- Bottom rail of a fixed guard panel beside a printing machine.
- Posts: two 40 x 40 uprights with facing sides 1,360 apart. They have 8 mm slots and a 7 mm hole for a hex key, 60 above their feet; the rail's middle lies at that height. The panels stand in a row and share a post, and a shorter bay follows the second: at a shared post, the next rail meets the opposite side at the same height.
- Mesh: welded 4 mm wires in two crossing layers, 8 mm thick together. Its lower edge reaches 12 mm below the rail's top face and must be held along the whole length.
- Load: a person leaning on the middle with 500 N.
- Indoors, dry.
- Two a year, one to a panel.

The mesh needs a groove along the full length, and slotted profile has one already. The 40 x 40 size has an opening of 8.2 mm and a depth of 12.2 mm, so the mesh drops in and needs no clips.

The rail is sawn to 1,360 mm and its core is tapped M8 at both ends. A button-head screw in each end slides into the post's slot and is tightened through the post's hole. At a shared post this works only for the first rail, which then covers the hole that the second one's screw needs. The second rail's end would stay loose and could slide down the slot, so a bought 40 x 40 angle bracket holds it from below, with two M8 x 14 screws and slot nuts; the 40 mm of post below the rail just takes it. One nut goes into the rail's lower slot before the rail is fitted, and the other follows the rail into the post's slot from the foot. The screw in that end stays in, just loose enough to slide, and its shank keeps the end from moving sideways. The rail itself needs no cross holes.

The section's second moment is about 114,000 mm⁴. With 500 N at the middle it bends roughly 3.3 mm and sees about 30 MPa, so a larger profile would gain nothing.

CAD program (CadQuery, mm):

```python
"""Guard rail. It runs along z from one end, z = 0; its four sides are alike, and any of them may be the top."""

import cadquery as cq

SIDES = (-1, 1)
CELL = 40
CORNER_R = 4
CORE_BORE = 6.8
CORE_TAP = 20
LIP = 4.5
SLOT_DEPTH = 12.2
SLOT_HALF = ((4.1, 0), (4.1, LIP), (10, LIP), (10, 8), (5.8, SLOT_DEPTH))  # (along the face, depth)
CORNER_VOID, CORNER_VOID_IN = 5, 5.2
GUARD_BAY = 1400
GUARD_RAIL = GUARD_BAY - CELL  # at a shared post no key reaches the second rail's screw, and an angle bracket holds that end

void_pitch = CELL - 2 * CORNER_VOID_IN

bar = (
    cq.Workplane("XY")
    .rect(CELL, CELL)
    .extrude(GUARD_RAIL)
    .edges("|Z")
    .fillet(CORNER_R)
)

left, right = [[(side * v, CELL / 2 - d) for v, d in SLOT_HALF] for side in SIDES]
slot = cq.Workplane("XY").polyline(left + right[::-1]).close().extrude(GUARD_RAIL)
for k in range(4):
    bar = bar.cut(slot.rotate((0, 0, 0), (0, 0, 1), 90 * k))

voids = (
    cq.Workplane("XY")
    .rarray(void_pitch, void_pitch, 2, 2)
    .rect(CORNER_VOID, CORNER_VOID)
    .extrude(GUARD_RAIL)
)
core = cq.Workplane("XY").circle(CORE_BORE / 2).extrude(GUARD_RAIL)
bar = bar.cut(voids).cut(core)

for z in (0, GUARD_RAIL - CORE_TAP):
    bar = bar.cut(cq.Workplane("XY", origin=(0, 0, z)).circle(8 / 2).extrude(CORE_TAP))

result = bar
```
